Needed: the last intermediate gear of a micro servo, the one that drives the output wheel. It turns on a fixed Ø0.8 pin, on top of another gear. z = 0 is that gear's upper face; mm.
- Input: pinion of 12 teeth, module 0.15, 25° flanks, shift +0.2, 3.6 from the pin, z −0.15 to 0.8.
- Output: wheel of 28 teeth, module 0.2, 25°, shift −0.2, 3.9 away on the other side, z 0.85 to 2.25.
- Below that wheel, its shaft is Ø1.9.
- A shim closes the stack at z 2.25.
- Backlash 0.012 in each mesh, since play here shows at the output.
- At stall: 29 N on the input teeth, 63 N on the output teeth, both directions, up to 400 rpm, greased.
- Quantity: 20,000 a year.

With 63 N on teeth of module 0.2, strength decides. The pinion uses the output wheel's full face of 1.4 and starts 0.1 below it. Its 11 teeth follow from the centres, 2 × 3.9/0.2 − 28, and a shift of +0.2 thickens their roots. Under them 0.48 of metal remains round the 0.81 bore.

The input wheel has 36 teeth and is 0.75 thick. That leaves 0.1 below the output wheel, and its 5.64 diameter passes the output shaft with 0.13 to spare.

16MnCr5, case hardened to 60 HRC, gives hard flanks over a tough core. Both gears are metal injection moulded as one piece, since our hobs end at module 0.3 and a pressed joint would have to carry the whole torque. The bore is reamed before hardening and gauged afterwards; the ends are ground to length. Moulded teeth scatter by about ±0.3%, which is 0.016 on the input wheel's pitch diameter of 5.4 and shifts its backlash by 0.016 × tan 25° = 0.0075. Moulding alone therefore can't hold 0.012, and the gear is roll tested and matched with its mates in both meshes.

The model, in FreeCAD:

```python
"""Gear D."""

import math

import FreeCAD as App
import Part
from FreeCAD import Vector


class Mesh:
    def __init__(self, module, pinion, wheel, shift, face, backlash):
        self.module, self.pinion, self.wheel = module, pinion, wheel
        self.shift, self.face, self.backlash = shift, face, backlash


MESH_A = Mesh(0.15, 11, 34, 0.15, 0.3, 0.025)  # motor pinion to gear A
MESH_B = Mesh(0.15, 12, 36, 0.2, 0.3, 0.025)  # A to B
MESH_C = Mesh(0.15, 12, 36, 0.2, 0.35, 0.02)  # B to C
MESH_D = Mesh(0.15, 12, 36, 0.2, 0.75, 0.012)  # C to D
MESH_OUT = Mesh(0.2, 11, 28, 0.2, 1.4, 0.012)  # D to the wheel of the output shaft
PRESSURE_ANGLE, ROOT_FILLET = 25, 0.3  # stout teeth, for 63 N in the last mesh; the fillet is in modules
WHEEL_GAP, OUTPUT_GAP = 0.15, 0.1  # between wheels that overlap; under the output wheel, which floats only upward
PIN_D, PIN_PLAY = 0.8, 0.01  # the gears' bores are reamed, and run greased
DECK_Z = 11.85
WHEEL_A_Z = DECK_Z + WHEEL_GAP  # A and B stand on shims, on two bosses of the deck; C stands on A, and D on B
WHEEL_B_Z = WHEEL_A_Z + MESH_A.face + WHEEL_GAP
WHEEL_C_Z = WHEEL_B_Z + MESH_B.face + WHEEL_GAP
WHEEL_D_Z = WHEEL_C_Z + MESH_C.face + WHEEL_GAP
OUTPUT_WHEEL_Z = WHEEL_D_Z + MESH_D.face + OUTPUT_GAP
TOP_D_Z = OUTPUT_WHEEL_Z + MESH_OUT.face


def polar(radius, degrees):
    return Vector(radius * math.cos(math.radians(degrees)), radius * math.sin(math.radians(degrees)), 0)


def gear_outline(module, teeth, shift, backlash):
    """Involute teeth with rounded roots, the first one on +x."""
    pressure = math.radians(PRESSURE_ANGLE)
    pitch = module * teeth / 2
    base, tip, root = pitch * math.cos(pressure), pitch + module * (1 + shift), pitch - module * (1.25 - shift)
    foot = max(base, root + ROOT_FILLET * module)
    space = module * (math.pi / 2 - 2 * shift * math.tan(pressure)) + backlash / 2

    def flank(radius):
        angle = math.acos(min(base / radius, 1))
        return polar(radius, math.degrees(space / (2 * pitch) - math.tan(pressure) + pressure + math.tan(angle) - angle))

    # the root fillet, between the floor of the gap and the flank
    fillet = ROOT_FILLET * module
    corner = flank(root)
    along = (flank(foot) - corner).normalize()
    turn = math.atan2(along.x, along.y)
    setback = fillet * math.tan(turn / 2)
    start = corner - Vector(0, setback, 0)
    bend = start + Vector(fillet, 0, 0) + polar(fillet, 180 - math.degrees(turn) / 2)
    end = corner + along * setback

    # one gap on +x, counterclockwise, and the tip of the tooth after it
    upper = [start, bend, end, flank(foot), flank((foot + tip) / 2), flank(tip)]
    lower = [Vector(p.x, -p.y, 0) for p in upper]
    tip_angle = math.degrees(math.atan2(upper[5].y, upper[5].x))
    curves = [
        Part.Arc(lower[5], lower[4], lower[3]),
        Part.LineSegment(lower[3], lower[2]),
        Part.Arc(lower[2], lower[1], lower[0]),
        Part.LineSegment(lower[0], upper[0]),
        Part.Arc(upper[0], upper[1], upper[2]),
        Part.LineSegment(upper[2], upper[3]),
        Part.Arc(upper[3], upper[4], upper[5]),
        Part.Arc(upper[5], polar(tip, 180 / teeth), polar(tip, 360 / teeth - tip_angle)),
    ]
    edges = [
        curve.toShape().rotated(Vector(0, 0, 0), Vector(0, 0, 1), (i + 0.5) * 360 / teeth)
        for i in range(teeth)
        for curve in curves
    ]
    return Part.Face(Part.Wire(edges))


def pinion_outline(mesh):
    return gear_outline(mesh.module, mesh.pinion, mesh.shift, mesh.backlash)


def wheel_outline(mesh):
    return gear_outline(mesh.module, mesh.wheel, -mesh.shift, mesh.backlash)


driven = MESH_D
driving = MESH_OUT
length = TOP_D_Z - WHEEL_D_Z

wheel = wheel_outline(driven).extrude(Vector(0, 0, driven.face))
pinion = pinion_outline(driving).translated(Vector(0, 0, driven.face)).extrude(Vector(0, 0, length - driven.face))
bore = Part.makeCylinder((PIN_D + PIN_PLAY) / 2, length)
gear = wheel.fuse(pinion).cut(bore).removeSplitter()

result = gear
Part.show(result)
```
